The base axis of a welding robot is turned by a motor that stands off centre. This gear passes the motor's torque to the input of a hollow reducer, and cables run through its middle.

Datum: the base axis, heights from the floor.
- Pinion: module 2, 22 teeth, axis 100 mm from the datum, teeth from 138.5 to 156 mm.
- Reducer input: 78 mm spigot with its end face at 141 mm, eight M4 threads on a 66 mm circle, 53 mm bore.
- Support above: ball bearing 80 × 100 × 10 mm, from 158 to 168 mm. Its outer ring floats.
- A fixed 50 mm sleeve passes through.
- Room: 170 mm across, ceiling at 158 mm outside the bearing, a seal at 169 mm, the reducer's body below 134 mm.
- Peak torque 44 N m, up to 1,250 rpm, both directions, in grease.
- Play must stay small, as it shows at the welding wire.
- Yearly need: 500.

A 100 mm centre distance with 22 teeth of module 2 fixes 78 teeth here, 160 mm over the tips. At 44 N m the tooth force is 44 / 0.078 = 560 N. On a 16 mm face that bends the teeth by only about 40 MPa, so wear decides the material. The gear is 16MnCr5, turned, hobbed and case-hardened. Pilot and bearing seat are ground afterwards, because hardening moves them. For that the gear is held by its teeth, at the pitch circle, so that both come out true to the teeth.

The teeth are thinned by 0.08 mm for play. They end at 155 mm, 3 mm under the ceiling.

Gear, hub and bearing seat are one piece, so no joint between teeth and bearing adds run-out. A 2 mm deep recess centres it on the reducer's spigot. Eight M4 screws pass through the hub, with their heads sunk in a 74.5 mm recess inside the bearing seat. The 53 mm bore clears the sleeve by 1.5 mm all round.

The model, in CadQuery:

```python
"""Centre gear."""

import math
import cadquery as cq

BEARING_PRESS = 0.01  # k5 shafts and N6 bores, for the rings that nothing clamps
CLEARANCE = {3: 3.4, 4: 4.5, 5: 5.5, 6: 6.6, 8: 9, 10: 11, 16: 18}
GEAR_ROOM_TOP = 158
J1_INPUT_D = 78
J1_INPUT_TOP = 141
J1_BORE = 53
CENTRE_BEARING = (80, 100, 10)
J1_MODULE = 2
CENTRE_GEAR_TEETH = 78
J1_TEETH = (139, 155)
J1_BACKLASH = 0.08
SCREW_HEAD = J1_INPUT_TOP + 22
SCREW_CIRCLE, SCREW_COUNT = 66, 8
EDGE = 0.3  # lead-in on each outer corner


def tip_d(module, teeth):
    return module * (teeth + 2)


def flank(module, teeth, backlash):
    """(radius, half the tooth's angle) at the root and at three points up an involute flank."""
    pitch, pressure = module * teeth / 2, math.radians(20)
    base, root, tip = pitch * math.cos(pressure), pitch - 1.25 * module, pitch + 1.02 * module
    half = (math.pi * module - 2 * backlash) / (4 * pitch) + math.tan(pressure) - pressure
    low = max(base, root + 0.1 * module)
    radii = (root, low, (3 * low + 2 * tip) / 5, tip)
    return [(r, half - math.tan(math.acos(min(base / r, 1))) + math.acos(min(base / r, 1))) for r in radii]


def tooth_gaps(module, teeth, backlash, start, end):
    """What the hob takes away between spur teeth; one tooth points along X."""
    side = flank(module, teeth, backlash)
    gaps = cq.Workplane("XY", origin=(0, 0, start)).circle(side[-1][0] + 1)
    for k in range(teeth):
        middle = math.tau * k / teeth
        up, down = ([(r * math.cos(middle + s * a), r * math.sin(middle + s * a)) for r, a in side] for s in (-1, 1))
        gaps = gaps.lineTo(*up[0]) if k else gaps.moveTo(*up[0])
        gaps = (
            gaps.lineTo(*up[1])
            .threePointArc(up[2], up[3])
            .lineTo(*down[3])
            .threePointArc(down[2], down[1])
            .lineTo(*down[0])
        )
    return gaps.close().extrude(end - start)


bottom, shoulder = J1_TEETH
top = GEAR_ROOM_TOP + 10
tip_r = tip_d(J1_MODULE, CENTRE_GEAR_TEETH) / 2
collar_r = 85 / 2
bearing_r = (CENTRE_BEARING[0] + BEARING_PRESS) / 2
input_r = J1_INPUT_D / 2
bore_r = J1_BORE / 2
recess_r = 74.5 / 2

outside = [
    (tip_r - EDGE, bottom),
    (tip_r, bottom + EDGE),
    (tip_r, shoulder - EDGE),
    (tip_r - EDGE, shoulder),
    (collar_r, shoulder),
    (collar_r, GEAR_ROOM_TOP - EDGE),
    (collar_r - EDGE, GEAR_ROOM_TOP),
    (bearing_r, GEAR_ROOM_TOP),
    (bearing_r, top - EDGE),
    (bearing_r - EDGE, top),
]
inside = [
    (input_r + EDGE, bottom),
    (input_r, bottom + EDGE),
    (input_r, J1_INPUT_TOP),
    (bore_r + EDGE, J1_INPUT_TOP),
    (bore_r, J1_INPUT_TOP + EDGE),
    (bore_r, SCREW_HEAD - EDGE),
    (bore_r + EDGE, SCREW_HEAD),
    (recess_r, SCREW_HEAD),
    (recess_r, top - EDGE),
    (recess_r + EDGE, top),
]

gear = cq.Workplane("YZ").polyline(outside + inside[::-1]).close().revolve(360, (0, 0, 0), (0, 1, 0))

screw_holes = (
    cq.Workplane("XY", origin=(0, 0, J1_INPUT_TOP))
    .polarArray(SCREW_CIRCLE / 2, 0, 360, SCREW_COUNT)
    .circle(CLEARANCE[4] / 2)
    .extrude(SCREW_HEAD - J1_INPUT_TOP)
)
gear = gear.cut(screw_holes)

result = gear.cut(tooth_gaps(J1_MODULE, CENTRE_GEAR_TEETH, J1_BACKLASH, *J1_TEETH))
```
